In a driverless stacker the 170 kg battery stands on a pile of identical cast-iron slabs, 840 x 363 mm, that have no holes except for two M20 tie rods at x ±390 on the middle line. A part is needed on top of the pile to which the battery can be fixed by its four feet, which are 6 mm thick and take M10 screws at x -358 and 198, y ±130 from the pile's centre. The rods' washers, 37 mm across, clamp down on this part; stops reach 2 m/s², so the battery pushes sideways with 340 N, and 150 trucks are built a year.

Threads in the top slab would make it a different casting from the rest. A separate steel plate carries them instead, and every slab stays the same.

The plate is 12 mm mild steel, laser-cut to the slabs' outline, so it lies on them nearly everywhere and bends very little under 170 kg. An M10 x 16 screw through a 6 mm foot reaches 10 mm into it, a full diameter of thread, and stops short of the iron. Four such screws hold 340 N with ease.

Two 22 mm holes pass the tie rods. Their nuts then clamp plate and slabs as one pile, so the tray needs no fixing of its own. The holes' edges are 19 mm from the plate's ends.

Corners have a 15 mm radius. The plate is flat, with no bend or weld, and is powder-coated after tapping, with the four M10 threads plugged, as powder in them would keep the screws out.

The part in build123d (millimetres):

```python
"""Battery tray."""

from build123d import *

SIDES = (-1, 1)


def pairs(*points):
    """Each point on the left and on the right."""
    return [(s * p[0], *p[1:]) for s in SIDES for p in points]


def corners(x, y):
    return pairs((x, -y), (x, y))


MAIN_SLAB_X = 420
MAIN_SLAB_Y = (281, 644)
MAIN_ROD_X = 390
TRAY_T = 12
BATTERY_X = -80
BATTERY_LUGS = (278, 130)
CLEAR = {3: 3.4, 4: 4.5, 5: 5.5, 6: 6.6, 8: 9, 10: 11, 12: 13.5, 16: 17.5, 20: 22}


def rounds(points, diameter, mode=Mode.SUBTRACT):
    with Locations(*points):
        Circle(diameter / 2, mode=mode)


with BuildPart() as tray:
    with BuildSketch():
        RectangleRounded(2 * MAIN_SLAB_X, MAIN_SLAB_Y[1] - MAIN_SLAB_Y[0], 15)
        rounds(pairs((MAIN_ROD_X, 0)), CLEAR[20])
        rounds([(BATTERY_X + x, y) for x, y in corners(*BATTERY_LUGS)], 10)
    extrude(amount=TRAY_T)

result = tray.part
```
